The crew of a towing tank steady a floating hull by hand, and at the bow they need a post to hold. It stands on the crown of the foredeck, square to the surface.

The deck is painted cedar, 10 mm thick, with a 7 mm hole at the spot. The underside can be reached during assembly. A wet hand should get a full grip, with 150 mm or more to hold. Allow for a sideways push of 50 N at the very top. It is for steadying only, never for lifting. The deck is soft and must not be dented or crushed. Height is free up to 200 mm. One a year, in fresh water and spray.

Cedar is the weak partner, so the foot comes first. A push of 50 N at 165 mm makes 8.3 N m. On a foot of 40 mm diameter, tipping about its edge, that pulls the screw with 8.3 / 0.020 = 410 N. Under an 18 mm washer this is about 2 MPa on the wood. A post without a flange would double the pull.

The shaft is 20 mm thick and the whole pin 165 mm high, which suits a hand. Bending is only about 10 MPa, so 6061 does well and adds little weight at the bow. A cone leads from the flange to the shaft, and the top edge has a 1 mm chamfer.

An M6 thread, 15 mm deep in the foot, takes a screw from inside, so nothing shows on deck. The pin is turned from bar. At eight times its diameter it would spring away from the tool, so the top has a centre hole for the tailstock.

CAD program (FreeCAD, mm):

```python
"""Bow pin."""

import math
import FreeCAD as App
import Part
from FreeCAD import Vector

Z = Vector(0, 0, 1)
G18 = 9.73  # pipe thread G1/8
PITCH = {3: 0.5, 4: 0.7, 5: 0.8, 6: 1, 8: 1.25, G18: 0.907, 10: 1.5, 12: 1.75, 22: 1.5}
BOW_PIN_D = 20
BOW_PIN_H = 165
BOW_PIN_FOOT = 40
BOW_PIN_CENTRE = 4
PIN_THREAD = 15


def drill(shape, point, way, d, depth, blind=False):
    """A hole from the face that looks along way: of that depth, or blind with the drill's point."""
    shape = shape.cut(Part.makeCylinder(d / 2, depth, point, way * -1))
    if blind:
        shape = shape.cut(Part.makeCone(d / 2, 0, 0.3 * d, point - way * depth, way * -1))
    return shape


def tap(shape, point, way, m, depth):
    """A blind thread, with its core hole running on."""
    shape = drill(shape, point, way, m, depth)
    return drill(shape, point, way, round(m - PITCH[m], 1), depth + 3 * PITCH[m], blind=True)


def turned(profile):
    """A round piece from its half section, as radius and z."""
    points = [Vector(r, 0, z) for r, z in profile]
    face = Part.Face(Part.makePolygon(points + points[:1]))
    return face.revolve(Vector(0, 0, 0), Z, 360)


BOW_PIN_PROFILE = [(0, 0), (BOW_PIN_FOOT / 2, 0), (BOW_PIN_FOOT / 2, 1.5), (BOW_PIN_D / 2 + 2, 5), (BOW_PIN_D / 2, 7), (BOW_PIN_D / 2, BOW_PIN_H - 1), (BOW_PIN_D / 2 - 1, BOW_PIN_H),
                   (BOW_PIN_CENTRE * math.tan(math.pi / 6), BOW_PIN_H), (0, BOW_PIN_H - BOW_PIN_CENTRE)]

pin = turned(BOW_PIN_PROFILE)
pin = tap(pin, Vector(0, 0, 0), Z * -1, 6, PIN_THREAD)

result = pin
Part.show(result)
```
